A 13 kg battery slides sideways out of a robot over a flat tray. This part stops it there, and also gives the outer cover a fixing point. Measure from the battery's end face and the tray's top.

An M6 thumb screw stands 14 mm outboard. It clamps an ear of the battery whose underside is 3 mm above the tray. The cover's inner face lies about 60 mm outboard, and its M5 screw enters from outside, 13 mm above the tray and 15 mm further to the rear than the thumb screw. A knock can push the battery with 220 N. With the part removed, nothing may stand in the battery's way. The shop needs 400 a year.

A fixed tab for the cover screw would block the battery, so the tab has to come away with the stop. One bent angle in 3 mm DC01 sheet does both jobs.

Its flat leg fills the 3 mm gap under the battery's ear, and the thumb screw clamps both to the tray through a 6.6 mm hole. The leg is 59.3 mm long. Its inner end stands 0.5 mm from the battery and butts against it if it shifts, while its outer end stops just short of the cover.

The upright leg is 22 mm high and carries a clinched M5 nut, so the cover screw needs no second hand inside. A width of 36 mm takes in both screws, which are 15 mm apart lengthwise. Laser cutting and a single bend need no tooling of their own.

The model, in FreeCAD:

```python
"""Battery keeper. The tail cover's left bracket. It butts on the battery under its thumb screw, and leaves a flat way out when it is taken off.
The part's z = 0 is the tray's top. The battery's end face lies at y = -250, outboard is -y and the robot's rear is +x."""

import math
import FreeCAD as App
import Part
from FreeCAD import Vector

HALF_W = 315
CLEARANCE = 20
DRAFT = 1
WALL = 3
TAIL_SCREW = (313, 118)  # x, z; on the flat of the side
TRAY_Z = 102
SHEET, BEND_R = 3, 3
BATTERY_X = (238, 358)
BATTERY_Y = (-250, 215)
BATTERY_EAR = 14
TRAY_TOP = TRAY_Z + SHEET
SIDES = (-1, 1)
Y = Vector(0, 1, 0)
Z = Vector(0, 0, 1)


def tan(degrees):
    return math.tan(math.radians(degrees))


def lean(z):
    return (z - CLEARANCE) * tan(DRAFT)


TAB_X = 306
TAB_TOP = 127
TAB_W = 30
TAB_Y = HALF_W - lean(TAB_TOP) - WALL - 0.35
BATTERY_SCREWS = [(sum(BATTERY_X) / 2, y + s * BATTERY_EAR) for y, s in zip(BATTERY_Y, SIDES)]
CLINCH = {4: (5.4, 7.9, 2), 5: (6.4, 8.7, 2), 6: (8.7, 11, 4)}  # hole, body, height
KEEPER_X, KEEPER_RUN = (285, TAB_X + TAB_W / 2), TAB_Y + BATTERY_Y[0] - 0.5
KEEPER_HOLES = [
    Part.makeCylinder(6.6 / 2, SHEET + 2, Vector(*BATTERY_SCREWS[0], -1), Z),
    Part.makeCylinder(CLINCH[5][0] / 2, SHEET + 2, Vector(TAIL_SCREW[0], -TAB_Y - 1, TAIL_SCREW[1] - TRAY_TOP), Y),
]


def flange(x, outside, way, run, height, width):
    """An edge bent up: its outer face at outside, its flat running inward along way."""

    def at(inward, z):
        return Vector(x, outside + way * inward, z)

    outer_r = BEND_R + SHEET
    outer_mid = outer_r - outer_r * math.sqrt(0.5)
    inner_mid = outer_r - BEND_R * math.sqrt(0.5)
    section = Part.Wire([
        Part.LineSegment(at(outer_r, 0), at(run, 0)).toShape(),
        Part.LineSegment(at(run, 0), at(run, SHEET)).toShape(),
        Part.LineSegment(at(run, SHEET), at(outer_r, SHEET)).toShape(),
        Part.Arc(at(outer_r, SHEET), at(inner_mid, inner_mid), at(SHEET, outer_r)).toShape(),
        Part.LineSegment(at(SHEET, outer_r), at(SHEET, height)).toShape(),
        Part.LineSegment(at(SHEET, height), at(0, height)).toShape(),
        Part.LineSegment(at(0, height), at(0, outer_r)).toShape(),
        Part.Arc(at(0, outer_r), at(outer_mid, outer_mid), at(outer_r, 0)).toShape(),
    ])
    return Part.Face(section).extrude(Vector(width, 0, 0))


keeper = flange(KEEPER_X[0], -TAB_Y, 1, KEEPER_RUN, TAB_TOP - TRAY_TOP, KEEPER_X[1] - KEEPER_X[0])

result = keeper.cut(KEEPER_HOLES)
Part.show(result)
```
